Four of these hold the dome of a pool robot on its tray, so 200,000 a year. The owner opens and shuts them by hand, with wet fingers.

Datum: the hinge axis, X outward, Z up, mm. The hinge is a 4.6 pin between tray lugs 28.5 apart. The dome has a bead 21.5 long, its crest at Z 23.2 from X −0.7 to 0.3, sloping down inward at 45°. It stands in a pocket whose floor is at Z 21.7. The pocket is 29 wide there and ends inward in a half circle centred at X 1. The tray's flat face behind the clip is at X 4.8; the robot's rim is at X 8, and the shut clip must not pass it.

Each clip carries 16 N when the flooded robot is lifted, and should pull the seam closed at rest. Chlorinated water, sun.

A clip that snaps by hand and keeps pulling has to be its own spring. Acetal suits that, and moulding gives hinge, spring and hook in one piece. Plain acetal won't do here: sun makes it brittle, and chlorine attacks it, most of all where it stays bent. The clip must be moulded in a UV-stabilised acetal copolymer, and shut clips must still be tested for cracks and lost pull in chlorinated water and sun.

The back is the spring: 27.5 mm wide, 1.6 mm thick at one edge and, through draft, 1.1 mm at the other. Its outer face is at X 7.6 at most. Its section modulus is about 7.4 mm³, so 16 N at the bead, 7 mm from the back's middle, makes 16 × 7 / 7.4 = 15 MPa.

The hook's underside is moulded up to 0.6 mm below the bead's crest, so the shut clip stays bent and pulls the seam down. A 0.9 mm tooth drops behind the bead. The nose narrows from 27.5 to 22 mm to clear the pocket's round end.

The profile is drawn along the hinge, so the hook needs no slide. The bore is cored from both ends and is 4.75 mm at its narrowest, which leaves the pin 0.15 mm of play.

The model, in CadQuery:

```python
"""Clip. The hinge lies along Y through the origin; +X points out of the robot. Its tooth snaps over the dome's bead."""

import math
import cadquery as cq

DRAFT = 1
CLIP_R, CLIP_Z, CLIP_W, CLIP_T, CLIP_PIN_D, CLIP_HUB_R = 169, 46, 27.5, 2.4, 4.6, 3.8
CLIP_BACK_R = 175
CLIP_BACK_T = 1.6
CLIP_FOOT = 3
CLIP_BORE = CLIP_PIN_D + 0.15
POCKET_Z = 67.7
BEAD_H, TOOTH_H, CLIP_PRELOAD = 1.5, 0.9, 0.6  # the hook is drawn free, so far into the bead; it pulls the seam shut with 5 N
HOOK_NOSE, HOOK_NOSE_W, HOOK_TAPER_L = 4.4, 22, 6  # the nose tapers to clear the pocket's round wall


def slope(length, angle=DRAFT):
    return length * math.tan(math.radians(angle))


def peg(d, root, tip, angle=DRAFT):
    """A round boss or core pin along Y, d across at its root and drafted toward its tip."""
    r = d / 2
    return (
        cq.Workplane("XY")
        .polyline([(0, root), (r, root), (r - slope(abs(tip - root), angle), tip), (0, tip)])
        .close()
        .revolve(360, (0, 0, 0), (0, 1, 0))
    )


back, under = CLIP_BACK_R - CLIP_R, POCKET_Z + BEAD_H - CLIP_PRELOAD - CLIP_Z
face, top = back + CLIP_BACK_T, under + CLIP_T
corner = [(-HOOK_NOSE, HOOK_NOSE_W / 2), (HOOK_TAPER_L - HOOK_NOSE, CLIP_W / 2), (-HOOK_NOSE, CLIP_W / 2)]

clip = (
    cq.Workplane("XZ", origin=(0, CLIP_W / 2, 0))
    .moveTo(0, -CLIP_FOOT)
    .lineTo(face - 5, -CLIP_FOOT)
    .tangentArcPoint((face, 5 - CLIP_FOOT), relative=False)
    .lineTo(face, top - 2.5)
    .tangentArcPoint((face - 2.5, top), relative=False)
    .lineTo(-HOOK_NOSE, top)
    .lineTo(-HOOK_NOSE, under + 0.2)
    .lineTo(-2.6, under - TOOTH_H)
    .lineTo(-0.8 - TOOTH_H, under - TOOTH_H)
    .lineTo(-0.8, under)
    .lineTo(back - 0.8, under)
    .tangentArcPoint((back, under - 0.8), relative=False)
    .lineTo(back, CLIP_T - CLIP_FOOT + 2)
    .tangentArcPoint((back - 2, CLIP_T - CLIP_FOOT), relative=False)
    .lineTo(0, CLIP_T - CLIP_FOOT)
    .close()
    .extrude(CLIP_W, taper=0.5 * DRAFT)
)
for side in (1, -1):
    clip = clip.cut(
        cq.Workplane("XY", origin=(0, 0, top))
        .polyline([(x, side * y) for x, y in corner])
        .close()
        .extrude(-CLIP_T - TOOTH_H)
    )
clip = clip.union(peg(2 * CLIP_HUB_R, CLIP_W / 2, -CLIP_W / 2, 0.5 * DRAFT))
for end in (-CLIP_W / 2, CLIP_W / 2):  # the hub is cored from both ends
    clip = clip.cut(peg(CLIP_BORE + slope(CLIP_W, 0.6 * DRAFT), end, 0, 0.6 * DRAFT))

result = clip
```
